Please design the forearm of a palletizing robot, 500 a year. x runs from the elbow axis to the wrist, y up, z along the pivots.

- Elbow: a steel hub of 84 ends at z = ±103, between ears at ±109.
- Wrist, x = 1,350: steel bushes of 70 end at ±80.
- Drive link, x = −500: a 50 pin; the link's eye is centred on z = −60, 56 wide, 60 in radius, its neck 76 high. The arms close to 20°.
- Hub, bushes and pin seat on 45° cones under their heads.
- A 54 square bumper on the lower arm, centred on z = 56, 350 from the elbow and 113 behind that arm's axis, must meet the forearm at 161.5°.

A 20 mm cable bundle runs inside from elbow to wrist. The wrist hangs 3.3 kN on it; the link pulls up to 80 kN. No mill here is long enough, but we have bushed jigs and line hones.

A hollow beam with a fork, two cheeks and an inner cable way is a casting's shape, so this is ductile iron, sand-cast round one core, with 11 mm walls.

At the elbow the beam arches over the axis, its underside more than 80 mm above it. Two cheeks come down to the hub, and the cables enter between them through an opening in the underside. Two cast webs inside have slots for cable ties.

The piece is about 1.97 m long, so nothing bears on a milled face. Each pivot is bored in a jig and countersunk at 45°, and the steel parts seat on those cones.

The link's fork has 30 mm ears with a 70 mm gap, 7 mm clear on each side of the eye. At 80 kN the pin presses on them with 80,000 / (2 x 50 x 30) = 27 MPa. A relief, 52 mm from the link's axis, clears its neck as the arms fold. A lug on the tail lies flat on the bumper at 161.5°.

The part in build123d (millimetres):

```python
"""Forearm."""

import functools
import math
from typing import NamedTuple
from build123d import *

LOWER_L, FORE_L, CRANK_L = 1280, 1350, 500
REAR_LINK_Z = -60
DRAFT = 1.5
LEAD_IN = 1
PITCH = {4: 0.7, 5: 0.8, 6: 1, 8: 1.25, 10: 1.5, 12: 1.75, 16: 2, 20: 2.5, 24: 3}
BUMPER = (54, 25)
BUMPER_PLACE = (930, 88, 56)
STRIKER = [(0, (-34, 60), 85), (86, (-34, 34), 40)]  # the lug on the forearm's tail that meets it: z, from and to, height
FORE_ROWS = [  # x, underside, top, left, right, crowns
    (-440, -42, 72, -122, 2, 2, 2), (-230, 32, 258, -102, 62, 3, 3), (-20, 84, 330, -93, 93, 3, 3), (195, 92, 314, -92, 92, 3, 3),
    (410, 88, 274, -90, 90, 3, 3), (630, 72, 226, -86, 86, 3, 3), (850, 42, 174, -82, 82, 3, 3), (1080, 0, 118, -78, 78, 3, 3), (1320, -48, 54, -73, 73, 3, 3)]
FORE_WALL, FORE_HUB_Z, WRIST_HUB_R, WRIST_HUB_Z = 11, 103, 60, 80
FORE_CHEEK = [(0, 0, 72), (208, -62, -138), (290, 122, 26), (-190, 96, 30), (-150, -22, -72)]
FORE_SLOTS = [((40, 240), (225, 218), 66), ((480, 182), (650, 154), 62)]
FORE_PADS, FORE_PAD_SLANT = [(365, 198, 40), (725, 135, 56), (1145, 44, 40), (1190, 32, 50)], 78  # x, y, pitch of each pair; tapped for extra equipment
FORE_PAD_D, FORE_PAD_H, FORE_CHEEK_PAD, SLOT_BEVEL = 26, 10, (-70, 112), 14
OVERRUN = 1.5
ELBOW_HUB, ELBOW_BOSS, WRIST_BUSH = (84, 25), (120, 46), (70, 70)  # outside, bore; outside, inner face; outside, length
HUB_PROUD, HUB_CONE = 3, 7  # from a steel hub's face to the casting's, and to the foot of the cone that it sits on
FOLD = 20  # least angle between the two arms that the castings allow
FORK_GAP, FORK_EAR, FORK_R = 35, 30, 62  # rear link forks: half the gap, an ear's thickness
FORK_RELIEF, FORK_RELIEF_ANGLE = 52, FOLD - 2 * OVERRUN  # from the link's axis; clear of its neck until the arms are 17 degrees apart, 3 past their limit
LINK_PIN_D, LINK_PIN_HEAD = 50, (76, 8)
FLIP = Rot(180, 0, 0)
SIDES = (Location(), FLIP)  # right and left: z points outward


def polar(length, angle, centre=(0, 0)):
    return centre[0] + length * math.cos(math.radians(angle)), centre[1] + length * math.sin(math.radians(angle))


def circle_of(count, diameter, start=0, z=0):
    return [Pos(*polar(diameter / 2, start + 360 * k / count), z) for k in range(count)]


class Drilling(NamedTuple):
    """A drilled hole, tapped if it has a pitch. Its place is its mouth, with z out of the metal."""
    at: Location
    d: float
    depth: float
    pitch: float = 0
    through: bool = False
    reamed: bool = False

    @property
    def drill(self):
        return round(self.d - (0.5 if self.reamed else self.pitch) + 0.01, 1)

    @property
    def drill_depth(self):
        return self.depth + (1 if self.through else 3 * self.pitch)


class Seat(NamedTuple):
    """A machined face with its bores (diameter, depth from the face). A rough hole inside them stays as cast."""
    at: Location
    face: float
    bores: tuple = ()
    rough: float = 0


def tapped(places, d, depth, through=False, pitch=None):
    return [Drilling(at, d, depth, pitch or PITCH[d], through) for at in places]


def turned(*profile):
    """A solid of revolution about z through points (radius, z)."""
    with BuildPart() as part:
        with BuildSketch(Plane.XZ):
            Polygon(*profile, align=None)
        revolve(axis=Axis.Z)
    return part.part


def boss(diameter, height):
    """A cast pad under the face z = 0, with its draft."""
    return turned((0, -height), (diameter / 2 + height * math.tan(math.radians(2 * DRAFT)), -height), (diameter / 2, 0), (0, 0))


def hole_room(hole):
    r, core, deep = hole.d / 2, hole.drill / 2, hole.drill_depth
    if hole.through:
        return hole.at * turned((0, -deep), (r, -deep), (r, 1), (0, 1))
    thread = [(core, -hole.depth), (r, -hole.depth)] if hole.pitch else [(r, -deep)] * hole.reamed
    return hole.at * turned((0, -deep - core / math.tan(math.radians(59))), (core, -deep), *thread, (r, 1), (0, 1))


def seat_room(seat):
    mouth = seat.bores[0][0] / 2 + LEAD_IN
    points, top = [(0, 1), (mouth, 1), (mouth, 0)], LEAD_IN
    for d, depth in seat.bores:
        points += [(d / 2, -top), (d / 2, -depth)]
        top = depth
    return seat.at * turned(*points, (0, -top))


def cored(skin, rooms):
    with BuildPart() as part:
        add(skin)
        for room in rooms:
            add(room, mode=Mode.SUBTRACT)
    return part.part


def outline(circles, inset=0):
    """The face inside a belt that runs anticlockwise round the circles."""
    circles = [(x, y, r - inset) for x, y, r in circles]
    if len(circles) == 1:
        with BuildSketch() as sketch, Locations(circles[0][:2]):
            Circle(circles[0][2])
        return sketch.sketch
    pairs = list(zip(circles, circles[1:] + circles[:1]))
    normals = [math.degrees(math.atan2(b[1] - a[1], b[0] - a[0]) - math.acos((a[2] - b[2]) / math.dist(a[:2], b[:2]))) for a, b in pairs]
    with BuildSketch() as sketch:
        with BuildLine():
            for k, ((x, y, r), following) in enumerate(pairs):
                come, go = normals[k - 1], normals[k]
                wrap = (go - come) % 360 if r > 0 else -((come - go) % 360)
                ThreePointArc(*(polar(r, come + wrap * f, (x, y)) for f in (0, 0.5, 1)))
                Line(polar(r, go, (x, y)), polar(following[2], go, following))
        make_face()
    return sketch.sketch


def slab(circles, back, face, edge=0, inset=0):
    """A cast wall of that outline: widest at z = back, drafted toward z = face, and rounded there."""
    with BuildPart() as part:
        extrude(outline(circles, inset), amount=abs(face - back), taper=DRAFT)
        if edge:
            fillet(part.faces().sort_by(Axis.Z)[-1].edges(), edge)
        if face < back:
            mirror(about=Plane.XY, mode=Mode.REPLACE)
    return Pos(0, 0, back) * part.part


def rounded_box(x, y, radii):
    """A rectangle as an outline, with a radius for each corner from +x +y on."""
    return [((max(x) - r if i > 0 else min(x) + r), (max(y) - r if j > 0 else min(y) + r), r) for (i, j), r in zip(((1, 1), (-1, 1), (-1, -1), (1, -1)), radii)]


def limb(rows, wall=0, corner=26, ruled=False):
    """A cast link lofted along x through crowned, round-cornered sections; with a wall, the room inside it."""
    with BuildPart() as part:
        for x, y0, y1, z0, z1, crown0, crown1 in rows:
            y0, y1, z0, z1, mid = y0 + wall, y1 - wall, z0 + wall, z1 - wall, (z0 + z1) / 2
            points = [Vector(p) for p in ((y0, mid), (y0 + crown0, z0), (y1 - crown1, z0), (y1, mid), (y1 - crown1, z1), (y0 + crown0, z1))]
            reach = min(max(corner - wall / 2, 8), (z1 - z0) / 5)
            bends = [[p + (points[(k + step) % 6] - p).normalized() * reach if step else p for step in (-1, 0, 1)] for k, p in enumerate(points)]
            with BuildSketch(Plane.YZ.offset(x)):
                with BuildLine():
                    for k, bend in enumerate(bends):
                        Bezier(*bend)
                        Line(bend[-1], bends[(k + 1) % 6][0])
                make_face()
        loft(ruled=ruled)
    return part.part


def block(x, y, z, radius=0, axis=Axis.Z):
    """A block between the limits x, y and z, with the edges along one axis rounded."""
    with BuildPart() as part:
        with Locations((min(x), min(y), min(z))):
            Box(*(abs(b - a) for a, b in (x, y, z)), align=Align.MIN)
        if radius:
            fillet(part.edges().filter_by(axis), radius)
    return part.part


def slot(a, b, width, z):
    with BuildPart() as part:
        with BuildSketch(Plane.XY.offset(min(z))):
            SlotCenterPoint(((a[0] + b[0]) / 2, (a[1] + b[1]) / 2), b, width)
        extrude(amount=abs(z[1] - z[0]))
    return part.part


def bridge(at, half=200):
    """A cast web across a hollow link, with two slots for the tie that holds the harness."""
    with BuildPart() as part:
        add(block((-26, 26), (-BRIDGE_T / 2, BRIDGE_T / 2), (-half, half), 4))
        add([block((-12, 12), (-BRIDGE_T, BRIDGE_T), (8 * way, 36 * way), 5, Axis.Y) for way in (-1, 1)], mode=Mode.SUBTRACT)
    return Pos(*at) * part.part


BRIDGE_T = 12


def fork_face(x):
    """Under the head of the pin in a rear link fork."""
    return Pos(x, 0, REAR_LINK_Z - FORK_GAP - FORK_EAR - 3) * FLIP


def fork_seat(x):
    return Seat(fork_face(x), LINK_PIN_HEAD[0] + 6, ((LINK_PIN_D, 2 * (FORK_GAP + FORK_EAR) + 4),))


def fork(x, root):
    return [slab([(x, 0, FORK_R), root], REAR_LINK_Z + way * (FORK_GAP - 2), REAR_LINK_Z + way * (FORK_GAP + FORK_EAR), 8) for way in (1, -1)]


def countersink(seat, depth=HUB_CONE):
    r = seat.bores[0][0] / 2
    return seat.at * turned((0, -depth - 2), (r - 2, -depth - 2), (r + depth, 0), (0, 0))


def fork_gap(way):
    """The room between the ears, with a relief for the link's neck when the arms fold. For a fork on the -x side, way is -1."""
    z = (REAR_LINK_Z - FORK_GAP, REAR_LINK_Z + FORK_GAP)
    with BuildPart() as room:
        add(block((-82 * way, 110 * way), (-110, 230), z, 14, Axis.Y))
        add(Rot(0, 0, way * FORK_RELIEF_ANGLE) * block((0, -220 * way), (-60, FORK_RELIEF), (z[0] + 6, z[1] - 6), 6, Axis.X))
    return Pos(way * CRANK_L, 0) * room.part


ELBOW_HUB_SEATS = [Seat(side * Pos(0, 0, FORE_HUB_Z), 0, ((ELBOW_HUB[0], FORE_HUB_Z - ELBOW_BOSS[1] + 1),)) for side in SIDES]
WRIST_BUSH_SEATS = [Seat(Pos(FORE_L, 0) * side * Pos(0, 0, WRIST_HUB_Z), 0, ((WRIST_BUSH[0], WRIST_HUB_Z + 1),)) for side in SIDES]
FORE_SEATS = [*ELBOW_HUB_SEATS, *WRIST_BUSH_SEATS, fork_seat(-CRANK_L)]
FORE_BRIDGES = [(330, 160), (1105, 66)]


def fore_pad_z(x):
    return 100 - x / 60


def fore_pad_faces(pads):
    return [Pos(x, y, way * fore_pad_z(x)) * at * side for x, y, pitch in pads for at in circle_of(2, pitch, FORE_PAD_SLANT) for way, side in zip((1, -1), SIDES)]


ROUND_PADS = [*fore_pad_faces(FORE_PADS[1::2]), Pos(*FORE_CHEEK_PAD, -FORE_HUB_Z) * FLIP]
FORE_HOLES = tapped(ROUND_PADS + fore_pad_faces(FORE_PADS[::2]), 8, FORE_WALL + FORE_PAD_H, True)
STRIKER_AT = Rot(0, 0, FOLD - OVERRUN) * Pos(BUMPER_PLACE[0] - LOWER_L, BUMPER_PLACE[1] + BUMPER[1])  # flat on the bumper as the elbow overruns


def oblong_pad(x, y, pitch, way):
    ends = [(*polar(side * pitch / 2, FORE_PAD_SLANT, (x, y)), FORE_PAD_D / 2) for side in (-1, 1)]
    return slab(ends, way * (fore_pad_z(x) - FORE_PAD_H), way * fore_pad_z(x))


def striker():
    with BuildPart() as part:
        loft([Pos(0, 0, z) * outline(rounded_box(x, (0, height), (24, 24, 6, 6))) for z, x, height in STRIKER], ruled=True)
    return STRIKER_AT * part.part


def slot_bevel(a, b, width, way):
    root = fore_pad_z(b[0]) - FORE_PAD_H
    with BuildPart() as part:
        loft([Pos(0, 0, way * (root + flare)) * outline([(*a, width / 2), (*b, width / 2)], -flare) for flare in (-1, SLOT_BEVEL)], ruled=True)
    return part.part


def elbow_boss():
    r, inner, outer = ELBOW_BOSS[0] / 2, ELBOW_BOSS[1], FORE_HUB_Z - HUB_PROUD
    return turned((0, inner), (r - 4, inner), (r, inner + 4), (r + 6, inner + 24), (r, outer), (0, outer))


@functools.cache
def forearm_skin():
    with BuildPart() as part:
        add(limb(FORE_ROWS))
        add([slab(FORE_CHEEK, way * 66, way * (FORE_HUB_Z - 5), 8) for way in (1, -1)])
        add([side * elbow_boss() for side in SIDES])
        add([slab([(FORE_L, 0, WRIST_HUB_R), (FORE_L - 50, 6, 46)], 0, way * (WRIST_HUB_Z - HUB_PROUD), 10) for way in (1, -1)])
        add([at * boss(FORE_PAD_D, FORE_PAD_H) for at in ROUND_PADS])
        add([oblong_pad(*pad, way) for pad in FORE_PADS[::2] for way in (1, -1)])
        add([*fork(-CRANK_L, (-405, 32, 58)), striker()])
    return part.part


@functools.cache
def forearm_rooms():
    """The hollow, the bevelled slots in its sides, the openings for the harness and the core, and the fork."""
    with BuildPart() as hollow:
        add(limb(FORE_ROWS, FORE_WALL))
        add(block((-365, FORE_L - 52), (-200, 400), (-200, 200)), mode=Mode.INTERSECT)
        add([bridge(at) for at in FORE_BRIDGES], mode=Mode.SUBTRACT)
    return [hollow.part, *(slot(a, b, width, (-130, 130)) for a, b, width in FORE_SLOTS), block((10, 220), (64, 130), (-44, 44), 40, Axis.Y),
            block((1070, 1275), (-100, 25), (-42, 42), 36, Axis.Y), block((1228, 1292), (30, 95), (-26, 26), 22, Axis.Y), block((-335, -230), (-30, 56), (-70, -14), 26, Axis.Y),
            *(slot_bevel(*opening, way) for opening in FORE_SLOTS for way in (1, -1)), fork_gap(-1)]


blank = cored(forearm_skin(), [*forearm_rooms(), [countersink(seat) for seat in FORE_SEATS]])
seats = FORE_SEATS
holes = FORE_HOLES

with BuildPart() as part:
    add(blank)
    for seat in seats:
        if seat.bores:
            add(seat_room(seat), mode=Mode.SUBTRACT)
    if holes:
        add([hole_room(hole) for hole in holes], mode=Mode.SUBTRACT)

result = part.part
```
